An unmanned aircraft's tailplane needs a moving trailing edge for pitch control, turning 25 degrees each way. Take the hinge axis as datum, with zero where the control link crosses it. The tailplane's notch runs from -79.5 to +177.5 mm along the axis and ends in lugs that hold two 4 x 24 mm steel pins by 7.5 mm each. Its cove is 13.4 mm in diameter about the axis, and the tailplane's trailing edge line lies 50 mm behind it. A slot in the tailplane's underside, from 2.5 to 8.5 mm along the axis and up to 13 mm ahead of it, leaves room for a horn. A 7 mm wide ball joint, centred on zero, is fastened by an M3 screw 26 mm below the axis; the servo gives at most 1.2 N m, on an arm that is also 26 mm long. Five a year are made, for outdoor flight.

The servo's 1.2 N m at 26 mm puts 1.2 / 0.026 = 46 N on the link, a light load for printed PA12. Printing also makes the horn in one piece with the surface, so no joint can work loose there.

The surface is 256 mm long, which leaves 0.5 mm at each end of the notch. Its nose has a 6 mm radius about the hinge, so the gap to the cove stays at 0.7 mm at every angle. From there it tapers over 50 mm to a 1.6 mm trailing edge.

It is solid, at about 100 g; a hollow one would be lighter but need holes to clear the powder. Each pin is glued 16 mm deep in a 4.1 mm bore and turns in the tailplane's lug. The 4 mm thick horn starts 3.5 mm from zero, against the face of the ball, and widens toward the hinge.

The part in build123d (millimetres):

```python
"""Port elevator. X runs outboard along the hinge from the link, Y points up and Z forward."""

import math
from build123d import *

BOND = 0.1  # room for glue, on the diameter


def rod(at, along, d, length):
    """A cylinder from a point along a direction."""
    return Solid.make_cylinder(d / 2, length, Plane(origin=at, z_dir=along))


def cut(*tools):
    add(list(tools), mode=Mode.SUBTRACT)


def polar(r, angle):
    return r * math.cos(math.radians(angle)), r * math.sin(math.radians(angle))


X = Vector(1, 0, 0)
BALL_W = 7
HORN_R = 26
HORN_X = (BALL_W / 2, BALL_W / 2 + 4)
PIN_D = 4
PIN_L = 24
LUG_W = 8


def across(x0, x1, sketch):
    """A section drawn in (y, z), extruded from x0 to x1."""
    return Solid.extrude((Plane.YZ.offset(min(x0, x1)) * sketch).face(), (abs(x1 - x0), 0, 0))


def surface_section(nose, chord):
    with BuildSketch() as section:
        with BuildLine():
            start = polar(nose, -math.degrees(math.asin(nose / chord)))
            ThreePointArc(start, (0, nose), (-start[0], start[1]))
            Polyline((-start[0], start[1]), (-0.8, -chord), (0.8, -chord), start)
        make_face()
    return section.sketch


def add_horn():
    with BuildSketch(Plane.YZ.offset(HORN_X[0])) as horn:
        with Locations((-HORN_R, 0)):
            Circle(4.5)
        Polygon((-HORN_R, -4.5), (0, -16), (0, 4.5), (-HORN_R, 4.5), align=None)
    extrude(horn.sketch, HORN_X[1] - HORN_X[0], dir=X)
    cut(rod((0, -HORN_R, 0), X, 3.1, 10))


ELEVATOR_CHORD, ELEVATOR_NOSE, ELEVATOR_SPAN, ELEVATOR_LINK = 50, 6, (26, 282), 105  # span and link are places along the hinge


def elevator_ends(hand):
    return [hand * (s - ELEVATOR_LINK) for s in ELEVATOR_SPAN]


hand = 1

a, b = elevator_ends(hand)
with BuildPart() as surface:
    add(across(a, b, surface_section(ELEVATOR_NOSE, ELEVATOR_CHORD)))
    add_horn()
    cut(rod((a, 0, 0), X * hand, PIN_D + BOND, PIN_L - LUG_W), rod((b, 0, 0), X * -hand, PIN_D + BOND, PIN_L - LUG_W))

result = surface.part
```
